The thigh links a toy robot's hip to its knee. We need 200,000 a year, two per toy, and would like one shape for both legs.

Datum is the hip ball's centre, in mm: x outward, y toward the knee.

- Hip: an acetal ball of 5 on a 3 neck that comes from the inner side. The leg swings 70° forward, 80° back and 30° outward. It must stay where it is put: the leg weighs 13 g, with its centre 40 from the ball. Pulled hard, it should come off at 15 to 25 N and snap on again.
- Knee: axis at y 21, on a 2 mm coiled pin. The shin leaves a gap from x −0.65 to 2.95. It has two stop faces, each 4 from the axis and square to each other: one for the straight leg, one for 90°.

Holding the pose asks for 0.013 × 9.81 × 40 = 5 N·mm. A plain socket would lose its grip with the first wear, so the socket is split into two jaws that spring. The slit between them is 2.4 mm high and runs 7 mm beyond the ball's centre.

Each jaw is moulded 0.1 mm too close. I estimate 14 N per jaw, so friction gives 2 × 14 × 0.3 × 2.5 = 21 N·mm. The mouth is 4.6 mm for a 5 mm ball, which keeps the leg on yet lets it pop off. Both figures depend on hundredths of a millimetre and must be tuned at the first shots.

A slot about 3.3 mm wide for the neck gives the outward swing. The shank is 4 mm in half depth with a round end, so it turns between the shin's stop faces and lies flat on each.

Top and bottom are alike, so turning the piece over makes the other leg. It is injection moulded in ABS.

CAD program (CadQuery, mm):

```python
"""Thigh."""

import math
import cadquery as cq

WALL = 1.4
DRAFT, CORE_DRAFT = 1.0, 0.6
PIN_D = 2.0
PIN_LEAD = 0.4
THIGH = (21.0, 4.6, 4.0)
BALL_D = 5.0
BALL_NECK = 3.0
SOCKET_MOUTH = 4.6
JAW_L, JAW_GAP = 7.0, 2.4  # the two springy walls of a socket; they let the ball go at 15 to 25 N, before its neck is overloaded, and snap on again
JAW_NIP = 0.1  # each jaw is moulded so much too close, and brakes the ball by its own spring
LIMB_X, KNUCKLE_X, KNUCKLE_ROOM = (-2.3, 3.5), (-0.5, 2.8), 2.3  # from the ball's centre; how far the knuckle runs back beyond its round end
LIMB_WALL = 1.8  # round the coring of the shank
NECK_SLOT = BALL_NECK / 2 + 0.15  # half width of a socket's slot


def prism(y0, y1, half, start, end, r=0, draft=DRAFT):
    """A block from y0 to y1 and half to each side of z = 0, drawn along x from start to end, narrowing by the draft. Corner radii follow."""
    sections = []
    for x, by in ((start, 0), (end, abs(end - start) * math.tan(math.radians(draft)))):
        section = cq.Sketch().push([((y0 + y1) / 2, 0)]).rect(y1 - y0 - 2 * by, 2 * (half - by)).reset()
        if r:
            section = section.vertices().fillet(r - by).reset()
        sections.append(section.moved(cq.Location(cq.Vector(0, 0, x))))
    return cq.Workplane("YZ").placeSketch(*sections).loft(ruled=True)


def half_side(length, head, shank, x, by=0):
    """The lower half of a limb's outline at x, moved inward by that distance."""
    a = math.atan2(head - shank, 3)
    back = 2 * math.tan(a / 2)
    y1, z1, r1 = head + 1 - back, 2 - head, 2 - by
    y2, z2, r2 = head + 4 + back, -shank - 2, 2 + by
    h, s = head - by, shank - by
    return (
        cq.Workplane("YZ", origin=(x, 0, 0))
        .moveTo(-h, 0)
        .threePointArc((-h * math.sqrt(0.5), -h * math.sqrt(0.5)), (0, -h))
        .lineTo(y1, -h)
        .tangentArcPoint((y1 + r1 * math.sin(a), z1 - r1 * math.cos(a)), relative=False)
        .lineTo(y2 - r2 * math.sin(a), z2 + r2 * math.cos(a))
        .tangentArcPoint((y2, -s), relative=False)
        .lineTo(length, -s)
        .tangentArcPoint((length + s, 0), relative=False)
        .close()
        .val()
    )


def pin_hole(y, mouth, tip, d=PIN_D):
    """A hole along x for a hinge pin, with a lead-in."""
    deep = tip - mouth + 0.1
    return (
        cq.Workplane("XY", origin=(mouth, y, 0))
        .polyline([(-0.1, 0), (-0.1, d / 2 + PIN_LEAD + 0.1), (PIN_LEAD, d / 2), (deep, d / 2), (deep, 0)])
        .close()
        .revolve(360, (0, 0), (1, 0))
    )


def socket_cup(way):
    """The hollow of the upper (1) or lower (-1) jaw, as moulded: it fits the ball once the jaw has sprung back by the nip."""
    ball = cq.Workplane(cq.Plane((0, 0, -way * JAW_NIP), (0, 0, -way), (0, 1, 0))).sphere(BALL_D / 2)
    jaw = (
        cq.Workplane("XY", origin=(0, 0, way * JAW_GAP / 4))
        .rect(2 * BALL_D, 2 * BALL_D)
        .extrude(way * (BALL_D - JAW_GAP / 4))
    )
    return ball.intersect(jaw)


def limb(length, head, shank):
    """A link with two springy jaws round the ball at its origin, and a knuckle at its far end. The draft of its outside runs from the inner face."""
    (inner, outer), mouth = LIMB_X, -math.sqrt(BALL_D**2 - SOCKET_MOUTH**2) / 2
    by = (outer - inner) * math.tan(math.radians(CORE_DRAFT))
    half = cq.Solid.makeLoft(
        [half_side(length, head, shank, inner), half_side(length, head, shank, outer, by)], True
    )
    body = cq.Workplane(obj=half).mirror("XY", union=True)

    for end in (inner - 0.1, outer + 0.1):
        body = body.cut(prism(-head - 1, JAW_L, JAW_GAP / 2, NECK_SLOT, end, 1, -CORE_DRAFT))
    body = body.cut(socket_cup(1)).cut(socket_cup(-1))

    start, r = mouth + 0.02, SOCKET_MOUTH / 2
    long = start - (inner - 0.1)
    flare = cq.Solid.makeCone(
        r, r + long * math.tan(math.radians(18)), long, cq.Vector(start, 0, 0), cq.Vector(-1, 0, 0)
    )
    body = body.cut(cq.Workplane(obj=flare))
    body = body.cut(cq.Workplane("YZ", origin=(start, 0, 0)).circle(r).extrude(-start))
    body = body.cut(prism(-head - 1, 0, NECK_SLOT + 0.05, inner - 0.1, NECK_SLOT))

    knuckle = length - shank - KNUCKLE_ROOM
    for x0, x1 in ((inner - 0.1, KNUCKLE_X[0]), (KNUCKLE_X[1], outer + 0.1)):
        body = body.cut(
            cq.Workplane("XY", origin=(x0, knuckle, -6))
            .box(x1 - x0, length + shank + 1 - knuckle, 12, centered=False)
        )
    body = body.cut(prism(JAW_L + 2.8, knuckle - WALL, shank - LIMB_WALL, inner - 0.1, outer - LIMB_WALL, 0.8))
    return body.cut(pin_hole(length, *KNUCKLE_X))


result = limb(*THIGH)
```
